We need the upper housing of a throttle servo, which also mounts it. Datum: seam plane and plan centre, in mm.
- Below: a 40.5 × 19.7 frame whose 0.8 high lips measure 38.4 × 17.9 outside; they leave the corners free, ending at x ±15.7 along the sides and y ±5.2 across the ends. Four 2 mm thread-forming screws come up at (±18, ±7.5) and reach 6.2.
- Bracket: plate under the seam, opening 41 × 20.5, fixings on 49 × 10 for 4.5 holes.
- x −10.25: 6 mm shaft in a 6 × 10 × 3 bearing, 8 to 11 up, outer ring fixed, 250 N. A 17.5 wheel turns at 0.6–4.6. The arm starts at 12.9.
- Fixed 1.5 mm pins at x 0.75 and 9.75 end at 9.5 and 9.6; their gears end at 7.7. A 14.5 wheel turns on the first at 5.1–7.5.
- A 1.5 mm stop pin on the wheel, radius 6.35, top at 7.4, must stop 95° either side of −x, at 150 N.
- Label 10.3 × 15.4 × 0.15.

Oily, 70 °C, vibration. Yearly need: 100,000.

The bearing seat, pin sockets and stops must hold their places relative to each other, so they are all moulded into one PA6-GF30 piece. The lugs' undersides lie in the seam, which makes the parting flat and needs no slide. Lugs are 2.5 mm thick with a wedge rib, and the 4.5 mm holes open outward through 2.8 mm slots.

The room is 38.5 × 18 mm, which leaves the 17.5 mm wheel about 0.2 mm a side. The roof rises in steps over the gears, pins and bearing. The bearing's outer ring presses into a 9.96 mm seat; a relief above keeps the inner ring free. Blind sockets take the pin tops, with 0.2 mm of end play over the gears.

The stops are solid shoulders hollowed to the pin's radius. Contact over 2.3 mm of height and about 1.4 mm of width gives 47 MPa at 150 N; a flat face would touch only along a line. The label lies in a shallow recess.

The part in build123d (millimetres):

```python
"""Top case. Heights count from the underside of the whole servo case, so the brief's seam plane lies at z = 25.8."""

import math
from collections import namedtuple
from functools import cache
from build123d import *

case_l, case_w, corner_r = 40.5, 19.7, 1.0
draft_angle, edge_r, seam_break = 0.5, 0.25, 0.12
top_seam = 25.8
ledge_z = 34.0
step_inset, step_z = 0.7, 34.4
drum_r, drum_z, neck_w, neck_blend = 9.7, 36.1, 17.8, 4.0
pad_x, pad_z, pad_r = (1.2, 13.7), 36.5, 0.8
segment_x, segment_r, nub_r, nub_z = 10.8, 5.6, 1.8, 36.8
boss_d, boss_z, collar_d, collar_z = 12.6, 37.4, 10.4, 37.9
label_x = 7.5
label_l = 10.3
label_w = 15.4
label_t = 0.15
label_gap = 0.1
ear_l, ear_t, ear_root_w, ear_tip_w, ear_r = 54.0, 2.5, 19.4, 17.2, 1.3
ear_pitch, ear_hole_d, ear_slot = (49.0, 10.0), 4.5, 2.8
rib_w, rib_root_h, rib_tip_h = 1.1, 1.8, 0.7
screw_pitch = (36.0, 15.0)
screw_l = 32.0
screw_clear_d, screw_pilot_d = 2.2, 1.65
top_room, top_ceiling, high_ceiling, top_boss_r = (38.5, 18.0), 33.2, 35.1, 1.7
wall = 1.0
inside_r = 0.3
Gear = namedtuple("Gear", "module teeth shift angle backlash", defaults=(20, 0.03))
pinion_b, wheel_c = Gear(0.4, 10, 0.35), Gear(0.4, 35, -0.35)
pinion_c, output_wheel = Gear(0.5, 10, 0.35), Gear(0.5, 34, -0.35)


def centres(pinion, wheel):
    return pinion.module * (pinion.teeth + wheel.teeth) / 2


output_x = -case_l / 2 + 10.0
centre_x = output_x + centres(pinion_c, output_wheel)
short_x = centre_x + centres(pinion_b, wheel_c)
pinion_c_z = (26.3, 33.5)
end_play = 0.2
pin_d = 1.5
pin_boss_d = 3.3
pin_lead_in = 0.2
centre_pin_z, centre_pin_l, short_pin_z, short_pin_l = 21.5, 13.8, 25.6, 9.8
bearing_d = 10.0
bearing_w = 3.0
relief_d = 8.4
relief = 0.2
upper_bearing_z = 33.8
shaft_hole_d = 6.4
case_seat_d = 9.96
stop_r = 6.35
stop_z = 30.9
stop_l = 3.0
travel = 95
lead_in = 0.3
BOTTOM = (Align.CENTER, Align.CENTER, Align.MIN)


def level(z):
    return Plane.XY.offset(z)


def polar(r, angle):
    return r * math.cos(angle), r * math.sin(angle)


def edges_at(builder, z):
    return builder.edges().filter_by(lambda e: all(abs((e @ t).Z - z) < 1e-4 for t in (0, 0.5, 1)))


def corner_posts(r, reach):
    """Four blocks that reach r inward from the case screws and run out into the corners."""
    with BuildSketch() as posts:
        with GridLocations(screw_pitch[0] + reach - r, screw_pitch[1] + reach - r, 2, 2):
            Rectangle(r + reach, r + reach)
        fillet(posts.vertices().filter_by(lambda v: abs(v.X) < screw_pitch[0] / 2 and abs(v.Y) < screw_pitch[1] / 2), r)
    return posts.sketch


def ear():
    root_x = case_l / 2 - wall
    with BuildPart() as part:
        with BuildSketch(level(top_seam)) as plan:
            Polygon((root_x, -ear_root_w / 2), (ear_l / 2, -ear_tip_w / 2), (ear_l / 2, ear_tip_w / 2),
                    (root_x, ear_root_w / 2), align=None)
            fillet(plan.vertices().group_by(Axis.X)[-1], ear_r)
            with Locations(*[(ear_pitch[0] / 2, side * ear_pitch[1] / 2) for side in (-1, 1)]):
                Circle(ear_hole_d / 2, mode=Mode.SUBTRACT)
                Rectangle(ear_hole_d, ear_slot, align=(Align.MIN, Align.CENTER), mode=Mode.SUBTRACT)
        extrude(amount=ear_t)
        chamfer(edges_at(part, top_seam + ear_t), seam_break)
        with BuildSketch(Plane.XZ):
            top, tip_x = top_seam + ear_t, ear_l / 2
            Polygon((root_x, top - edge_r), (tip_x, top - edge_r), (tip_x, top + rib_tip_h),
                    (case_l / 2, top + rib_root_h), (root_x, top + rib_root_h), align=None)
        extrude(amount=rib_w / 2, both=True)
    return part.part


@cache
def top_skin():
    """The top case's outside as one solid."""
    with BuildPart() as shell:
        with BuildSketch(level(top_seam)):
            RectangleRounded(case_l, case_w, corner_r)
        extrude(amount=ledge_z - top_seam, taper=draft_angle)
        fillet(edges_at(shell, ledge_z), edge_r)
        with BuildSketch(level(ledge_z)):
            RectangleRounded(case_l - 2 * step_inset, case_w - 2 * step_inset, corner_r / 2)
        extrude(amount=step_z - ledge_z)
        chamfer(edges_at(shell, step_z), seam_break)
    with BuildPart() as drum:  # over the output wheel, running on as a neck to the label pad
        with BuildSketch(level(ledge_z - edge_r)) as plan:
            with Locations((output_x, 0)):
                Circle(drum_r)
                Rectangle(pad_x[0] + wall - output_x, neck_w, align=(Align.MIN, Align.CENTER))
            fillet(plan.vertices().filter_by(lambda v: output_x < v.X < 0), neck_blend)
        extrude(amount=drum_z - ledge_z + edge_r)
        fillet(edges_at(drum, drum_z).filter_by(lambda e: e.center().X < pad_x[0]), edge_r)
    with BuildPart() as pad:
        with BuildSketch(level(ledge_z)) as plan:
            with Locations((sum(pad_x) / 2, 0)):
                Rectangle(pad_x[1] - pad_x[0], neck_w)
            fillet(plan.vertices().group_by(Axis.X)[-1], pad_r)
        extrude(amount=pad_z - ledge_z)
        fillet(edges_at(pad, pad_z), edge_r)
    with BuildPart() as rounds:  # segment over the short pin, nub over the centre pin, bearing boss and its collar
        for x, r, z in ((segment_x, segment_r, drum_z), (pad_x[0], nub_r, nub_z),
                        (output_x, boss_d / 2, boss_z), (output_x, collar_d / 2, collar_z)):
            with Locations((x, 0, ledge_z)):
                Cylinder(r, z - ledge_z, align=BOTTOM)
            fillet(edges_at(rounds, z), 0.2)
    one_ear = ear()
    with BuildPart() as skin:
        add([shell.part, drum.part, pad.part, rounds.part, one_ear, one_ear.rotate(Axis.Z, 180)])
        with Locations((label_x, 0, pad_z - label_t)):
            Box(label_l + 2 * label_gap, label_w + 2 * label_gap, 1, align=BOTTOM, mode=Mode.SUBTRACT)
    return skin.part


skin, posts = top_skin(), corner_posts(top_boss_r, 1.9)
socket_z = pinion_c_z[1] + end_play
stop_x, stop_y = polar(stop_r, math.radians(180 - travel))
with BuildPart() as room:
    with BuildSketch(level(top_seam)):
        RectangleRounded(*top_room, corner_r / 2)
    extrude(amount=top_ceiling - top_seam, taper=draft_angle)
    fillet(edges_at(room, top_ceiling), inside_r)
    with BuildSketch(level(top_ceiling)):
        with Locations((output_x, 0)):
            Circle(drum_r - 1.2)
            Rectangle(pad_x[1] - 1.2 - output_x, neck_w - 2.2, align=(Align.MIN, Align.CENTER))
        with Locations((segment_x, 0)):
            Circle(segment_r - 1.2)
    extrude(amount=high_ceiling - top_ceiling)
    fillet(edges_at(room, high_ceiling), inside_r)
    for post in posts.faces():
        extrude(level(top_seam) * post, amount=top_ceiling - top_seam, taper=-draft_angle, mode=Mode.SUBTRACT)
    # bearing seat and pin sockets hang from the ceiling
    with Locations((output_x, 0, upper_bearing_z + relief)):
        Cylinder(bearing_d / 2 + wall, high_ceiling - upper_bearing_z, align=BOTTOM, mode=Mode.SUBTRACT)
    with Locations((centre_x, 0, socket_z), (short_x, 0, socket_z)):
        Cylinder(pin_boss_d / 2, high_ceiling - socket_z, align=BOTTOM, mode=Mode.SUBTRACT)
    # solid shoulders for the stop pin, each hollowed to bed it over its width
    with BuildSketch(level(stop_z)), Locations((output_x + stop_x, 0)):
        with Locations(*[(lead_in, side * (stop_y + 1)) for side in (-1, 1)]):
            Rectangle(stop_l, 4.2, align=(Align.MIN, Align.CENTER))
        with Locations(*[(0, side * stop_y) for side in (-1, 1)]):
            Circle(pin_d / 2, mode=Mode.SUBTRACT)
    extrude(amount=high_ceiling - stop_z, mode=Mode.SUBTRACT)
with BuildPart() as part:
    add(skin)
    add(room.part, mode=Mode.SUBTRACT)
    with Locations((output_x, 0, upper_bearing_z)):
        Cylinder(case_seat_d / 2, bearing_w, align=BOTTOM, mode=Mode.SUBTRACT)
        Cylinder(relief_d / 2, bearing_w + relief, align=BOTTOM, mode=Mode.SUBTRACT)
        Cylinder(shaft_hole_d / 2, collar_z - upper_bearing_z, align=BOTTOM, mode=Mode.SUBTRACT)
    with Locations((output_x, 0, upper_bearing_z + relief)):
        Cone(case_seat_d / 2 + lead_in, case_seat_d / 2, lead_in, align=BOTTOM, mode=Mode.SUBTRACT)
    for x, pin_top in ((centre_x, centre_pin_z + centre_pin_l), (short_x, short_pin_z + short_pin_l)):
        with Locations((x, 0, socket_z)):
            Cylinder(pin_d / 2, pin_top + end_play - socket_z, align=BOTTOM, mode=Mode.SUBTRACT)
            Cone(pin_d / 2 + pin_lead_in, pin_d / 2, pin_lead_in, align=BOTTOM, mode=Mode.SUBTRACT)
    with Locations(level(top_seam)), GridLocations(*screw_pitch, 2, 2):
        Cylinder(screw_pilot_d / 2, screw_l + 0.8 - top_seam, align=BOTTOM, mode=Mode.SUBTRACT)
        Cone(screw_clear_d / 2, screw_pilot_d / 2, 0.5, align=BOTTOM, mode=Mode.SUBTRACT)

result = part.part
```
